Design the cover of an oil tank, filled with 14 litres, that also carries the power pack. Positions are (x, y) from the tank's centre, in mm.

- Tank rim: 300 x 370 outside, 22 wide, gasketed. M6 threads at the corners (±139, ±174) and the middles of the sides.
- Pump set at (50, 70), about 12 kg with its motor: a 140 body hangs through, under a 200 flange held by four M10 x 35 bolts on a 165 circle, at 45 degrees. The bolts reach 11 past the gasket.
- Valve block, 70 high, on a gasket: M6 x 80 screws at (61.6, -156) and (22.6, -84). A pipe union, 22 across its corners, hangs through at (50, -120).
- Return filter: 59 bowl at (-40, -45), M6 x 16 screws at (-40, 0) and (-40, -90).
- Filler breather, G3/4, at (-110, -148).
- No nuts can be reached underneath. Oil-tight; 150 a year.

Everything is screwed down from above, so the lid itself must hold the threads. That settles the thickness: 10 mm gives the M10 bolts one full diameter, and the M6 screws more than that. It also keeps the plate stiff under the pump set. S235 is enough, laser cut to 300 x 370 mm so that it ends level with the rim.

The openings clear what hangs through them: 144 mm for the pump's body, 60 mm for the filter's bowl and 28 mm for the union. The flanges and gaskets above cover them. The breather screws straight into a G3/4 thread.

Eight 6.6 mm holes take the rim's screws, spread over corners and sides so that the gasket is pressed all round. The threaded holes go right through, which is quick to tap; their screws get sealant, since oil mist could climb them. The plate stays flat, with no bends or welds that could warp the sealing faces.

The part in build123d (millimetres):

```python
"""Tank lid."""

import math
from build123d import *

def sin(degrees):
    return math.sin(math.radians(degrees))


SIDES = (1, -1)
CUT = Mode.SUBTRACT
CLEAR = {4: 4.5, 5: 5.5, 6: 6.6, 8: 9, 10: 11, 12: 13.5}
G34 = (26.44, 1.814)
B5_BOLTS = [(a * 165 / 2 * sin(45), b * 165 / 2 * sin(45)) for a in SIDES for b in SIDES]
TANK_X = 120
TANK_Y = 585
TANK_W = 300
TANK_L = 370
RIM_W = 22
TANK_LID_T = 10
TANK_SCREWS = [(a * (TANK_W - RIM_W) / 2, b * (TANK_L - RIM_W) / 2) for a in (-1, 0, 1) for b in (-1, 0, 1) if a or b]
FILLER = (10, 437)  # at the front, so that it stays above the oil when the machine lies on its back
FILTER_X = 80
FILTER_Y = 540
FILTER_HOLE = 60
FILTER_SCREWS = [(0, s * 45) for s in SIDES]
PUMP_X = 170
PUMP_Y = 655
BELL_HOLE = 144
NG6_PORTS = {"P": (10.4, 0), "T": (-10.4, 0), "A": (0, -8.8), "B": (0, 8.7)}  # ISO 4401-03
BLOCK_X = PUMP_X - NG6_PORTS["P"][0]
BLOCK_Y = 465
BLOCK_SCREWS = ((22, -36), (-17, 36))
UNION_HOLE = 28

with BuildPart() as part:
    with BuildSketch():
        RectangleRounded(TANK_W, TANK_L, 3)
        with Locations(*TANK_SCREWS):
            Circle(CLEAR[6] / 2, mode=CUT)
        with Locations((PUMP_X - TANK_X, PUMP_Y - TANK_Y)):
            Circle(BELL_HOLE / 2, mode=CUT)
            with Locations(*B5_BOLTS):
                Circle(5, mode=CUT)
        with Locations((BLOCK_X - TANK_X, BLOCK_Y - TANK_Y)):
            with Locations(NG6_PORTS["P"]):
                Circle(UNION_HOLE / 2, mode=CUT)
            with Locations(*BLOCK_SCREWS):
                Circle(3, mode=CUT)
        with Locations((FILTER_X - TANK_X, FILTER_Y - TANK_Y)):
            Circle(FILTER_HOLE / 2, mode=CUT)
            with Locations(*FILTER_SCREWS):
                Circle(3, mode=CUT)
        with Locations((FILLER[0] - TANK_X, FILLER[1] - TANK_Y)):
            Circle(G34[0] / 2, mode=CUT)
    extrude(amount=-TANK_LID_T)

result = part.part
```
